On the handler's swivelling head, a code reader has to sit above the place where the sliding blade retracts. It needs a stand.

Take x and y from the swivel's axis, x toward the blade's tip, and heights from the head's upper face. The reader weighs 70 g and measures 31 x 44 x 35 high. It stands centred at x = -67.5, y = 0, looks toward +x, and has M3 threads underneath at x = -67, y = ±14.

The blade and its slide pass below, up to 19 high. They leave no room for a support from y = -34 all the way to the left. The head has M3 holes at (-57.5, -43) and (-67, -42), with screws coming from below.

Stay within 88 of the axis, and behind x = -45, where a plate's end comes. To the right of y = -43 a plate guide, 16 to 20 high, reaches back to x = -50.5. Indoor use, 40 a year.

Only one side of the reader has ground to stand on, so this is a shelf cantilevered from a single leg. It is milled from a block of 6061, underside first. With leg and shelf in one piece, the reader's aim depends on no joint between them.

The leg fills y = -50 to -36, clear of the slide, and has two M3 threads 8 deep. The shelf is 4 thick with its underside at 20, which passes the blade by 1 mm and keeps the reader as low as it can be.

Strength is no concern: 0.7 N at 36 mm bends the shelf with under 1 MPa. The 4 mm come from the reader's countersunk screws, whose heads must lie flush below, where the blade passes.

The outline follows the reader in front, which keeps the leg 1.5 mm off the plate guide, and is cut back at the rear corner, so everything stays within about 86 of the swivel's axis.

The model, in CadQuery:

```python
"""Reader stand. Holds the code reader above the blade's root; z = 0 lies on the head."""

import cadquery as cq

DOWN = (0, 0, -1)
SIDES = (-1, 1)
CLEARANCE = {2.5: 2.9, 3: 3.4, 4: 4.5, 5: 5.5, 6: 6.6, 8: 9}
CONE_HEAD = 2.24  # ISO 10642, in diameters
HEAD_R = 88
STAND_OUTLINE, STAND_H, STAND_LEG_Y, SHELF_T = [(-52, -50), (-52, 22), (-83, 22), (-83, -24), (-70, -50)], 24, -36, 4
STAND_SCREWS, READER_SCREWS = [(-57.5, -43), (-67, -42)], [(-67, side * 14) for side in SIDES]

under_shelf = cq.Plane(origin=(0, 0, STAND_H - SHELF_T), xDir=(1, 0, 0), normal=DOWN)

stand = cq.Workplane("XY").polyline(STAND_OUTLINE).close().extrude(STAND_H).edges("|Z").fillet(2)
stand = stand.cut(
    cq.Workplane("XY", origin=(-HEAD_R, STAND_LEG_Y, 0))
    .box(HEAD_R, HEAD_R - STAND_LEG_Y, STAND_H - SHELF_T, centered=False)
)
stand = stand.cut(cq.Workplane("XY").pushPoints(STAND_SCREWS).circle(3 / 2).extrude(8))
stand = (
    stand.copyWorkplane(cq.Workplane(under_shelf))
    .pushPoints(READER_SCREWS)
    .cskHole(CLEARANCE[3], CONE_HEAD * 3, 90)
)

result = stand
```
